- What it is: side wall of a lifting pocket in a rail cart's flank. Two walls flank each pocket, 170 mm apart, and one of them also props a wheel's bearing seat.
- Datum: outer face of the main beam, level with the top of the bearing seat's pad.
- Neighbours: the beam's face from z = 0 to 197; the deck's underside at z = 197; the pocket's floor plate from z = 100 to 110, reaching out to x = 153; the seat's pad, reaching out to x = 68, with a weld seam along the wall's foot.
- Limit: skirt rails at x = 160.
- Load: the wheel pushes the pad up with 42.6 kN at x = 23. About 33 kN of it reaches the wall that stands there.
- Both walls are to be the same piece.
- 480 a year.

The loaded wall sets the shape, and its partner copies it. Both are laser-cut from 10 mm S235.

The foot on the pad is 60 mm wide, which leaves 8 mm of pad for the seam round its toe. It carries 33 kN on 600 mm², or 55 MPa. The full 197 mm height joins the beam, so the 23 mm offset of the load adds only 33 x 0.023 = 0.76 kN m, about 12 MPa.

Above the foot the edge rises 35 mm and then slopes out to x = 153, the end of the pocket's floor. There it ends at z = 90, so 10 mm of plate remains below the floor for a weld. The outer edge keeps 7 mm from the skirt rails, and the top edge meets the deck along its whole length.

CAD program (build123d, mm):

```python
"""Pocket cheek. x runs out from the cart's middle and y up from the floor; the brief's datum lies at x = 825, y = 312."""

from build123d import *

TREAD_R, FLANGE_R = 150, 170  # wheel
RAIL_TOP = FLANGE_R - TREAD_R
DECK_Z = RAIL_TOP + 500
AXLE_Z = FLANGE_R
TREAD_T = 3
DECK_T = 8  # load plate under the chequer
FRAME_TOP = DECK_Z - TREAD_T - DECK_T
LIFT_Z = 422
PLATE = 10
BEAM_OUT = 825
POCKET_X = 978
BEARING_X = 848
BOX_TOP = 115
SEAT_W = 90
SEAT_T = 25
SEAT_TOE = BEARING_X + SEAT_W / 2 - 8
SEAT_SHIM = 2
NOTCH_Z = AXLE_Z + BOX_TOP + SEAT_SHIM + SEAT_T

with BuildPart() as cheek:
    with BuildSketch():
        Polygon((BEAM_OUT, NOTCH_Z), (SEAT_TOE, NOTCH_Z), (SEAT_TOE, NOTCH_Z + 35), (POCKET_X, LIFT_Z - 20), (POCKET_X, FRAME_TOP), (BEAM_OUT, FRAME_TOP), align=None)
    extrude(amount=PLATE / 2, both=True)

result = cheek.part
```
